Each end of a robot's 150 mm joint drum is closed by a snap-in cap, and this part holds that cap and seals it to the drum against splashes. From the drum's end face (z = 0), the drum offers a 136 mm recess 3 mm deep, with three M3 threads at 53 mm radius, 120° apart, in its floor; the cap is 117 mm across, with its rim at z = 14, its skirt ending at z = 5, four 0.7 mm barbs near that end and a 2 mm O-ring centred at z = 9.65. A 6 mm cable comes up through the recess midway between two of the threads, some 50 mm from the axis, and needs room there and just above. A blade must get under the cap's rim, into a pry notch in the cap's side 1.2 to 2.7 mm below the rim, and four are used per robot, 400 a year.

The part is nearly all round features on one axis, so I turn it from 6061-T6, then mill and drill only the ears. Outside it slopes from 150 mm at the drum to 127 mm at the cap, with no edge to catch a sleeve.

A 135.9 mm spigot centres it in the recess. Three ears, 14 mm wide and 3 mm thick, reach in to the screws, which the cap then hides. Between the ears the metal is cut back to 131 mm, and a groove of the same diameter above them gives the cable its room.

A face groove 1.2 mm deep takes a 1.5 mm O-ring against the drum, a squeeze of 20 percent. Inside, one groove holds the cap's O-ring. A second, 119 mm across, catches the barbs above a ledge. The mouth opens in a 2.2 mm V, which guides a blade under the cap's rim.

The part in OpenSCAD (millimetres):

```openscad
// Large ring. z is measured from the plane in which the joint's drum is split: the drum's end face, z = 0 in the brief, lies at z = 63 here.

$fn = 240;
eps = 0.01;

BREAK = 0.4;  // lead-in chamfer
CORD_GAP = 1.2;
CORD_GROOVE = 2.1;
CAP_CORD_GAP = 1.55;
CAP_CORD_GROOVE = 2.7;
CLEARANCE = 3.4;  // M3

// Shoulder and elbow. z runs from the split toward a half's cap, x toward its tube.
d = 150;
half = 63;
bevel = 14;
rim_d = 127;
cap_d = 117;
pilot_d = 136;
pilot_h = 3;
lug_r = 53;
lug_angles = [60, 180, 300];
ear_w = 14;
room_d = 131;

CAP_SKIRT = 9;
CAP_PLAY = 0.2;
EAR_T = 3;
EAR_TIP = 3.5;
EAR_R = 5;
LEDGE_T = 1.5;
CAP_MOUTH = 2.2;  // the V between ring and cap, down which a blade finds the pry notch
BARB = 0.5;
BARB_L = 2.5;

lug_floor = half - pilot_h;
top = half + bevel;
face_seal_d = pilot_d + 1.6 + CORD_GROOVE;  // middle of the O-ring between a ring and its drum
cap_seal_z = top - CAP_MOUTH - 0.8 - CAP_CORD_GROOVE / 2;
cap_ledge = top - CAP_SKIRT;

// As turned, with a whole flange where its ears will be.
module drum_ring_profile() {
    seat = cap_d / 2 + CAP_PLAY;
    bore = cap_d / 2 - 1;
    tip = lug_r - EAR_TIP;
    pilot = pilot_d / 2 - 0.05;
    edge = 0.3;
    polygon([
        [seat + CAP_MOUTH, top],
        [rim_d / 2, top],
        [d / 2, half + 1],
        [d / 2, half + edge],
        [d / 2 - edge, half],
        [pilot, half],
        [pilot, lug_floor + BREAK],
        [pilot - BREAK, lug_floor],
        [tip, lug_floor],
        [tip, lug_floor + EAR_T],
        [bore, lug_floor + EAR_T],
        [bore, cap_ledge],
        [seat, cap_ledge],
        [seat, top - CAP_MOUTH]
    ]);
}

// Section of a groove inside the ring: diameter, from and to.
module groove(across, z0, z1) {
    translate([0, z0]) square([across / 2, z1 - z0]);
}

module ring_grooves() {
    // the cap's O-ring
    groove(cap_d + 2 * CAP_CORD_GAP, cap_seal_z - CAP_CORD_GROOVE / 2, cap_seal_z + CAP_CORD_GROOVE / 2);
    // the cap's barbs
    groove(cap_d + 2 * (CAP_PLAY + BARB) + 0.6, cap_ledge, cap_ledge + BARB_L);
    // the harness
    groove(room_d, lug_floor + EAR_T, cap_ledge - LEDGE_T);
}

module between_ears() {
    offset(r = EAR_R) offset(delta = -EAR_R)
        difference() {
            circle(d = room_d);
            for (a = lug_angles)
                rotate(a)
                    translate([lug_r - 2 * EAR_TIP, -ear_w / 2])
                        square([d, ear_w]);
        }
}

module ear_holes() {
    for (a = lug_angles)
        rotate(a) translate([lug_r, 0]) circle(d = CLEARANCE);
}

module drum_ring() {
    difference() {
        rotate_extrude()
            difference() {
                drum_ring_profile();
                ring_grooves();
                // for the O-ring on the drum
                translate([(face_seal_d - CORD_GROOVE) / 2, half - eps])
                    square([CORD_GROOVE, CORD_GAP + eps]);
            }
        translate([0, 0, lug_floor - eps])
            linear_extrude(EAR_T + 2 * eps) {
                between_ears();
                ear_holes();
            }
    }
}

drum_ring();
```
